A robot's turret must turn a little more than 180° each way and then meet a solid stop. A fixed pin on the base strikes a lug under the turret; the part wanted here carries that lug and gives it lost motion.

- Two shoulder screws of 20 mm hang from the turret on a radius of 257 mm, 18° to each side of the part's middle.
- There are 26 mm between the turret's flat underside and the screw heads.
- Travel: 8° each way about the turning axis.
- The lug, 40 mm radially × 30 mm, is welded on below, in the middle.
- The pin pushes it with 30 kN along the arc, 40 mm below the part's mid-thickness.
- Free room: radius 223 to 285 mm.
- Made 500 times a year.

The travel follows an arc, so the part is an arc too: a curved plate 50 mm wide on the 257 mm radius, with two curved slots. Each slot lets its screw move 8° either way and is 20.4 mm wide. Both screws meet their slot ends together and take 15 kN each.

Bearing pressure is low: 15,000 / (20 × 25) = 30 MPa. The thickness comes from the lug's lever. 30 kN × 40 mm is 1.2 kN m. About half of it goes to each side, and beside a slot, where 29.6 mm of width remain, it gives about 195 MPa in a plate of 25 mm. At 12 mm it would be 840 MPa, above the yield of S355. The 25 mm also leave 1 mm of play between turret and screw heads.

S355 welds well to the lug. Laser cutting makes outline and slots in one pass, and the slots need no finer fit than that.

The part in CadQuery (millimetres):

```python
"""Stop slider. The shoulder screws end its travel; the peak torque of the turret's drive puts 15 kN on each.

Z is the turning axis, upward from the foot of the robot's base: the screw heads bear at 269 and the turret's underside is at 295.
The part's middle lies on +X, and the lug goes on the lower face.
"""

import math
import cadquery as cq

STOP_R = 257
SLIDER_Z, SLIDER_T, SLIDER_W, SLIDER_PLAY, SLIDER_SCREW_ANGLE = 269, 25, 50, 8, 18
SLIDER_SHOULDER = (20, 30)
MID = (0, 0)


def polar(d, angles, centre=MID):
    return [(centre[0] + d / 2 * math.cos(math.radians(a)), centre[1] + d / 2 * math.sin(math.radians(a))) for a in angles]


def slider_slot(middle, half, width):
    """A round-ended arc on the stop's circle."""
    angles = (middle - half, middle, middle + half)
    outer, inner = (polar(2 * STOP_R + s * width, angles) for s in (1, -1))
    tips = [polar(width, [a + turn], *polar(2 * STOP_R, [a]))[0] for a, turn in zip(angles[::2], (-90, 90))]
    return (
        cq.Workplane("XY", origin=(0, 0, SLIDER_Z))
        .moveTo(*outer[0])
        .threePointArc(outer[1], outer[2])
        .threePointArc(tips[1], inner[2])
        .threePointArc(inner[1], inner[0])
        .threePointArc(tips[0], outer[0])
        .close()
        .extrude(SLIDER_T)
    )


part = slider_slot(0, SLIDER_SCREW_ANGLE + SLIDER_PLAY + 2, SLIDER_W)
for middle in (-SLIDER_SCREW_ANGLE, SLIDER_SCREW_ANGLE):
    part = part.cut(slider_slot(middle, SLIDER_PLAY, SLIDER_SHOULDER[0] + 0.4))

result = part
```
